A sprung bumper on the mower slides on flat tongues through a steel beam. Your part is fixed under one tongue. It stops the bumper's outward travel and tells a switch when the bumper moves.

Datum: the beam's inner face at y = 0, the tongue's centre line at x = 0, its underside at z = 0; y points inward. The tongue is 20 mm wide, with M5 threads at y = 7 and 19. It passes through a window 24 mm wide whose lower edge is at z = -0.5. At rest the springs pull your part against the beam with 36 N.

An M12 inductive switch with 4 mm range has its axis at x = -29, z = 2.5 and its nose at y = 7. It must lose the part after 3 mm. The bumper travels 24 mm inward; a guide stands at y = 50. Outdoors, wet. 800 a year.

Steel gives the inductive switch its full 4 mm range, and it is stiff enough to be a stop. I laser cut it from 3 mm S235, bend it once and zinc plate it.

Its foot lies under the tongue on two M5 screws. The foot's nose, 23 mm wide, reaches forward to y = 0. Being 3 mm thick, it overlaps the beam by 2.5 mm below the window, and there it stops the bumper.

A wing 24 mm wide is bent up at y = 8. It stands 1 mm from the switch, so 3 mm of travel brings it to the 4 mm limit. It is twice as wide as the switch, which allows for a skewed bumper.

A 4 mm slit separates wing and nose, so the wing can be bent while the nose stays flat. The foot ends at y = 25. After 24 mm of travel it is at 49, 1 mm short of the guide.

The model, in CadQuery:

```python
"""Left flag. Here the beam's inner face is at y = 68 and the tongue's underside at z = -22.5; x is as in the brief."""

import cadquery as cq

CLEAR = {3: 3.4, 4: 4.5, 5: 5.5, 6: 6.6, 8: 9, 10: 11, 12: 13}  # clearance holes
PLATE = 3
BEAM_T = 4
BUMPER_GAP = 64
BUMPER_BOLT_X = 126
SWITCH_X = 97
SPRING_DROP = 20
SLIDE_T = 5
FLAG_SCREWS = [(0, 75), (0, 87)]
SLIDE_UNDER = -SLIDE_T / 2 - SPRING_DROP
SWITCH_REACH = 11
SWITCH_GAP = 1

z, nose, face, x = SLIDE_UNDER - PLATE, BUMPER_GAP + BEAM_T, BUMPER_GAP + SWITCH_REACH + SWITCH_GAP, SWITCH_X - BUMPER_BOLT_X
bend = 2 * PLATE  # outer bend radius; the inner one is PLATE

wing = (
    cq.Workplane("YZ", origin=(x - 12, 0, 0))
    .moveTo(nose + 25, z)
    .lineTo(face + bend, z)
    .tangentArcPoint((-bend, bend), relative=True)
    .lineTo(face, z + 16)
    .lineTo(face + PLATE, z + 16)
    .lineTo(face + PLATE, z + bend)
    .tangentArcPoint((PLATE, -PLATE), relative=True)
    .lineTo(nose + 25, z + PLATE)
    .close()
    .extrude(24)
    .faces(">Z").edges("|Y").fillet(2)
)

foot = (
    cq.Workplane("XY", origin=(0, 0, z))
    .polyline([
        (10, nose),
        (10, nose + 25),
        (x + 12, nose + 25),
        (x + 12, face + 9),
        (x + 16, face + 9),
        (x + 16, nose),
    ])
    .close()
    .extrude(PLATE)
)

holes = (
    cq.Workplane("XY", origin=(0, 0, z))
    .pushPoints(FLAG_SCREWS)
    .circle(CLEAR[5] / 2)
    .extrude(PLATE)
)

result = (
    wing.union(foot)
    .faces(">Y").edges("|Z").fillet(2)
    .cut(holes)
)
```
